Design the tray in which 24 fibres are spliced and stored, inside a fibre drawer. Datum: the tray's centre on the drawer's floor, x along its length.

- Floor: M3 threads at x = ±76, y = 0, in collars 4.2 across and 1.2 high.
- Two rubber combs hold the sleeves: 8 x 60.2 footprint, 8.5 high, at x = ±18, stuck down.
- Clear lid, 1 thick: edges at y = ±45.9, holes of 3.5 at x = ±52, y = ±41, and thumb tabs 14 wide at x = ±52 reaching y = ±52. It must snap on and lift off by thumb.
- Tubes arrive at the four corners, parallel to x, and need tying down.

Fibre may not bend tighter than 30 mm radius and mustn't spring out when the lid is off. Room: 240 x 105, 30 high. Indoors, -15 to +60 C. 4,000 a year.

The fibre's radius sets the plan. Round ends of 36.2 mm inside leave 6 mm for laps before 30 is reached, and the tray comes to 224 x 96 x 13 mm. It is injection moulded in ABS V0, with 1.8 mm walls, a 1.5 mm floor and a degree of draft.

Eight tongues, 7.5 mm above the floor, keep the fibre down with the lid off. Each has a window below it, so steel comes up through the floor and the mould needs no slides.

The lid lies on the tongues, located by four 3 mm pegs. Four barbs overlap its edge by 0.4 mm and slope both ways, so it snaps in and lifts out. Slots beside them let the wall give, and notches pass the thumb tabs.

Corner channels lead the tubes in over saddles with slots for ties. Low fences place the combs, and two bosses recessed over the collars take the screws.

CAD program (FreeCAD, mm):

```python
"""Splice tray."""

from math import radians, tan

import FreeCAD as App
import Part
from FreeCAD import Vector

TRAY_X = 103
TRAY_HALF = 48
TRAY_H = 13
WALL, TRAY_FLOOR, FIN, TRAY_FILLET = 1.8, 1.5, 1.4, 0.4
DRAFT, SHUT_OFF, BITE = 1, 2, 0.3                   # degrees; and how far a tongue reaches into its wall
LOOP_X, LOOP_R = 74, 38
ROOM_X, ROOM_Y, ROOM_R = 70, TRAY_HALF - WALL, LOOP_R - WALL
FINS = ((ROOM_X, 42), (89, 37.3))                   # where each begins, and its line
TIE_X, TIE_SLOT = 77, (3.5, 7, 14)                  # width, depth, reach from the outside
TIE_GROOVE, SADDLE = (2, 16), (7, 5)                # height and reach under the floor; width and height of the hump that tubes are tied on
FLEX_X, FLEX_SLOT = 31, (3, 5, 3)                   # they let the wall with the barbs give
TONGUE_X, TONGUE_W, TONGUE_TIP, TONGUE_Z, TONGUE_T = 52, 12, 14, 9, 1.4
SPOKE_W, SPOKE_TIP, SPOKE_ANGLE, UNDER_NOTCH = 9, 21, 45, (14, 2)
PEG_Y = 41
PEG_D = 3
MOUNT_X = 76
BOSS_D, BOSS_H, BOSS_HOLE, COLLAR_SEAT = 8, 3, 3.6, (5, 1.4)
SLOTS = 12
SLOT_PITCH = 4.8
SLOT_W = 2.2
HOLDER_X = 18
HOLDER_L = 8
FENCE = 1
HOLDER_W = (SLOTS + 1) * SLOT_PITCH - SLOT_W
LID_Z = TONGUE_Z + TONGUE_T
THUMB_NOTCH = 16
BARB_X, BARB_W, BARB, BARB_Z, BARB_RAMP, BARB_WINDOW = 38, 6, 0.7, 12, 35, (7, 3)

ORIGIN, X, Y, Z = Vector(0, 0, 0), Vector(1, 0, 0), Vector(0, 1, 0), Vector(0, 0, 1)


def four_corners(x, y, z=0):
    return [Vector(i * x, j * y, z) for i in (-1, 1) for j in (-1, 1)]


def mounts():
    return [Vector(-MOUNT_X, 0, 0), Vector(MOUNT_X, 0, 0)]


def four_fold(shape):
    """The shape and its mirror images in the other three quarters."""
    pair = [shape, shape.mirror(ORIGIN, X)]
    return pair + [half.mirror(ORIGIN, Y) for half in pair]


def polygon(points):
    return Part.Face(Part.makePolygon(points + points[:1]))


def drafted(places, width, length, height, draft=DRAFT):
    """Blocks that stand on the places and narrow upwards by the draft."""
    grow = height * tan(radians(draft))
    x, y = width / 2, length / 2
    block = Part.makeWedge(-x, 0, -y, grow - y, grow - x, x, height, y, y - grow, x - grow)
    block = block.rotated(ORIGIN, X, 90)
    return [block.translated(place) for place in places]


def flared(places, width, length, height):
    """Blocks that stand on the places and widen upwards by the draft."""
    return drafted(places, width, length, height, -DRAFT)


def bar(width, start, end, height, draft):
    """A bar along y, of which only the long sides have draft."""
    grow = height * tan(radians(draft))
    return polygon([
        Vector(-width / 2, start, 0),
        Vector(width / 2, start, 0),
        Vector(width / 2 - grow, start, height),
        Vector(grow - width / 2, start, height),
    ]).extrude(Vector(0, end - start, 0))


def tongues(height, draft=0):
    """The eight tongues that keep the fibres down, from z = 0; with a draft they widen downwards from their plan."""
    grow = height * tan(radians(draft))

    def disc(radius, angle=360):
        if draft == 0:
            return Part.makeCylinder(radius, height, ORIGIN, Z, angle)
        return Part.makeCone(radius + grow, radius, height, ORIGIN, Z, angle)

    def tongue(width, tip):
        body = bar(width + 2 * grow, -TRAY_HALF, 0, height, draft)
        shape = disc(width / 2, 180).fuse(body).removeSplitter()
        return shape.translated(Vector(0, -tip - width / 2, 0))

    room = drafted([ORIGIN], 2 * TRAY_X, 2 * (ROOM_Y + BITE + grow), height, draft)[0]
    eight = []
    for x in (-TONGUE_X, TONGUE_X):
        side = tongue(TONGUE_W, TONGUE_TIP).translated(Vector(x, 0, 0)).common(room)
        eight += [side, side.rotated(ORIGIN, Z, 180)]
    spoke = tongue(SPOKE_W, SPOKE_TIP).common(disc(ROOM_R + BITE))
    for x, angle in ((LOOP_X, 0), (-LOOP_X, 180)):
        for turn in (angle - SPOKE_ANGLE, angle + SPOKE_ANGLE):
            eight.append(spoke.rotated(ORIGIN, Z, 90 + turn).translated(Vector(x, 0, 0)))
    return eight


def barbs():
    """They hold the lid by 0.4, and are ramped both ways, so that a thumb lifts it off."""
    root, point = ROOM_Y + 2 * BITE, ROOM_Y - BARB
    x = BARB_X - BARB_W / 2
    return four_fold(polygon([
        Vector(x, root, BARB_Z - (root - point) / tan(radians(BARB_RAMP))),
        Vector(x, root, TRAY_H),
        Vector(x, ROOM_Y, TRAY_H),
        Vector(x, point, BARB_Z),
    ]).extrude(Vector(BARB_W, 0, 0)))


def tray_windows():
    """The room that the mould's steel takes under tongues, barbs and saddles, and the screw holes."""
    grow = BARB_Z * tan(radians(DRAFT))
    steel = tongues(TONGUE_Z, SHUT_OFF)
    windows = drafted(
        four_corners(BARB_X, ROOM_Y + BITE - BARB_WINDOW[1] / 2),
        BARB_WINDOW[0] + 2 * grow, BARB_WINDOW[1] + 2 * grow, BARB_Z,
    )
    steel += [window.cut(barbs()) for window in windows]
    # a tie goes in under the outer wall, up through the floor, and back over the tubes
    steel += drafted(
        four_corners(TIE_X, TRAY_HALF),
        TIE_SLOT[0], 2 * TIE_GROOVE[1], TIE_GROOVE[0], SHUT_OFF,
    )
    steel += drafted(
        four_corners(TIE_X, (LOOP_R + ROOM_Y) / 2),
        TIE_SLOT[0], ROOM_Y - LOOP_R, SADDLE[1] - TRAY_FLOOR, SHUT_OFF,
    )
    steel += drafted(
        four_corners(TONGUE_X, ROOM_Y),
        UNDER_NOTCH[0], 4 * WALL, UNDER_NOTCH[1], SHUT_OFF,
    )
    steel += [Part.makeCylinder(COLLAR_SEAT[0] / 2, COLLAR_SEAT[1], place) for place in mounts()]
    steel += [Part.makeCylinder(BOSS_HOLE / 2, BOSS_H, place) for place in mounts()]
    return steel[0].multiFuse(steel[1:])


# round ends, in which the fibres wind
slope = TRAY_H * tan(radians(DRAFT))
bend = polygon([
    Vector(LOOP_X, -LOOP_R, 0),
    Vector(LOOP_X, -ROOM_R, 0),
    Vector(LOOP_X, -ROOM_R - slope, TRAY_H),
    Vector(LOOP_X, -LOOP_R + slope, TRAY_H),
]).revolve(Vector(LOOP_X, 0, 0), Z, 180)
legs = drafted(
    [Vector(LOOP_X, side * (LOOP_R + ROOM_R) / 2, 0) for side in (-1, 1)],
    2 * (LOOP_X - ROOM_X), WALL, TRAY_H,
)
straight = Part.makeBox(LOOP_X, 2 * TRAY_HALF, TRAY_H, Vector(0, -TRAY_HALF, 0))
round_end = bend.multiFuse([leg.common(straight) for leg in legs]).removeSplitter()

walls = [round_end.mirror(ORIGIN, X)]
walls += drafted(
    [Vector(0, side * (TRAY_HALF - WALL / 2), 0) for side in (-1, 1)],
    2 * TRAY_X, WALL, TRAY_H,
)
for start, y in FINS:                               # entry channels
    walls += drafted(four_corners((start + TRAY_X) / 2, y), TRAY_X - start, FIN, TRAY_H)
tray = round_end.multiFuse(walls)

# floor, trimmed once the roots are round
tray = tray.fuse(Part.makeBox(
    3 * TRAY_X, 3 * TRAY_HALF, 2 * TRAY_FLOOR,
    Vector(-1.5 * TRAY_X, -1.5 * TRAY_HALF, -TRAY_FLOOR),
))

# a fence round each splice holder
corner = Part.makeCone(
    FENCE, FENCE - FENCE * tan(radians(DRAFT)), FENCE,
    Vector(HOLDER_L / 2, HOLDER_W / 2, 0), Z, 90,
)
along = bar(HOLDER_L + 2 * FENCE, -HOLDER_W / 2, HOLDER_W / 2, FENCE, DRAFT)
across = bar(HOLDER_W + 2 * FENCE, -HOLDER_L / 2, HOLDER_L / 2, FENCE, DRAFT).rotated(ORIGIN, Z, 90)
fence = along.multiFuse([across] + four_fold(corner)).removeSplitter()
fence = fence.cut(flared([ORIGIN], HOLDER_L, HOLDER_W, FENCE)[0])
fences = [fence.translated(Vector(x, 0, TRAY_FLOOR)) for x in (-HOLDER_X, HOLDER_X)]
bosses = [Part.makeCylinder(BOSS_D / 2, BOSS_H, place) for place in mounts()]
tray = tray.multiFuse(fences + bosses)

floor = max(
    [face for face in tray.Faces if abs(face.CenterOfMass.z - TRAY_FLOOR) < 0.01],
    key=lambda face: face.Area,
)
outer = floor.OuterWire
roots = [edge for wire in floor.Wires if not wire.isSame(outer) for edge in wire.Edges]
tray = tray.makeFillet(TRAY_FILLET, roots)

cap = polygon([
    Vector(LOOP_X, -LOOP_R, 0),
    Vector(LOOP_X, 0, 0),
    Vector(LOOP_X, 0, TRAY_H),
    Vector(LOOP_X, -LOOP_R + slope, TRAY_H),
]).revolve(Vector(LOOP_X, 0, 0), Z, 180)
outline = drafted([ORIGIN], 2 * TRAY_X, 2 * TRAY_HALF, TRAY_H)[0]
outline = outline.multiFuse([cap, cap.mirror(ORIGIN, X)]).removeSplitter()
tray = tray.common(outline)

tray = tray.multiFuse([
    tongue.translated(Vector(0, 0, TONGUE_Z)) for tongue in tongues(TONGUE_T)
])

# pegs locate the lid
peg_h = TRAY_H - LID_Z
tray = tray.multiFuse([
    Part.makeCone(PEG_D / 2, PEG_D / 2 - peg_h * tan(radians(DRAFT)), peg_h, place)
    for place in four_corners(TONGUE_X, PEG_Y, LID_Z)
])
tray = tray.multiFuse(barbs())

# saddles across the entry channels
saddle_y = (TRAY_HALF + ROOM_Y) / 2
saddle = polygon([
    Vector(TIE_X + SADDLE[0] / 2, saddle_y, 0),
    Vector(TIE_X + SADDLE[0] / 2 - BITE, saddle_y, SADDLE[1]),
    Vector(TIE_X + BITE - SADDLE[0] / 2, saddle_y, SADDLE[1]),
    Vector(TIE_X - SADDLE[0] / 2, saddle_y, 0),
]).extrude(Vector(0, ROOM_R - ROOM_Y, 0))
ridges = [
    edge for edge in saddle.Edges
    if abs(edge.CenterOfMass.z - SADDLE[1]) < 0.01
    and abs(edge.Vertexes[0].Y - edge.Vertexes[1].Y) > 1
]
saddle = saddle.makeFillet(FIN, ridges)
tray = tray.multiFuse(four_fold(saddle))

for x, (width, depth, reach) in ((TIE_X, TIE_SLOT), (FLEX_X, FLEX_SLOT), (TONGUE_X, (THUMB_NOTCH, TRAY_H - LID_Z, 2 * WALL))):
    tray = tray.cut(flared(four_corners(x, TRAY_HALF, TRAY_H - depth), width, 2 * reach, depth))

result = tray.cut(tray_windows()).removeSplitter()
Part.show(result)
```
